When our tug pushes a server cabinet, a steel web on its toe presses against the cabinet's painted base frame. Put something between them that neither marks the paint nor slips.

The web is a folded channel, 200 mm wide and 45 mm high, standing on the toe plate. Its bends have an outer radius of 12 mm. The base frame starts 3 mm above the toe plate, and its face must stop 10 mm ahead of the web. The push reaches 2,400 N.

Clean room: no crumbs, no stains, wiped with cleaning agents. 60 a year.

Rubber protects paint and grips it. EPDM stands cleaning agents and doesn't crumble with age as foam would. It must be a non-staining, peroxide-cured grade, because ordinary sulphur-cured sheet can stain the paint that it touches. At 60 a year a flat piece cut by water jet from sheet needs no mould, and it can be glued to the web. A laser would leave soot on the edges, which rubs off.

The thickness is 10 mm, the distance between web and cabinet. The width is 176 mm, exactly the flat between the channel's bends, so the whole back is glued and no edge can peel off a curve. It starts 4 mm above the toe plate, 1 mm above the frame's lower edge, and ends level with the web's top: 41 mm high.

That area spreads 2,400 N to 2,400 / (176 × 41) = 0.33 MPa, a light load for rubber. The corners are rounded by 5 mm, because square ones lift first.

CAD program (OpenSCAD, mm):

```openscad
// Heel pad. z = 0 is the toe plate's top; y = 0 is the cabinet's face, and the web's face lies at y = -10.

$fn = 96;

PLATE = 6;
TOE_PAD_T = 3;
GUSSET_HALF = 100;
GUSSET_H = 45;
PAD_T = 10;

module window(u0, v0, u1, v1, radius = 0) {
    translate([(u0 + u1) / 2, (v0 + v1) / 2])
        offset(r = radius)
            square([abs(u1 - u0) - 2 * radius, abs(v1 - v0) - 2 * radius], center = true);
}

rotate([90, 0, 0])
    linear_extrude(height = PAD_T)
        window(2 * PLATE - GUSSET_HALF, TOE_PAD_T + 1, GUSSET_HALF - 2 * PLATE, GUSSET_H, 5);
```
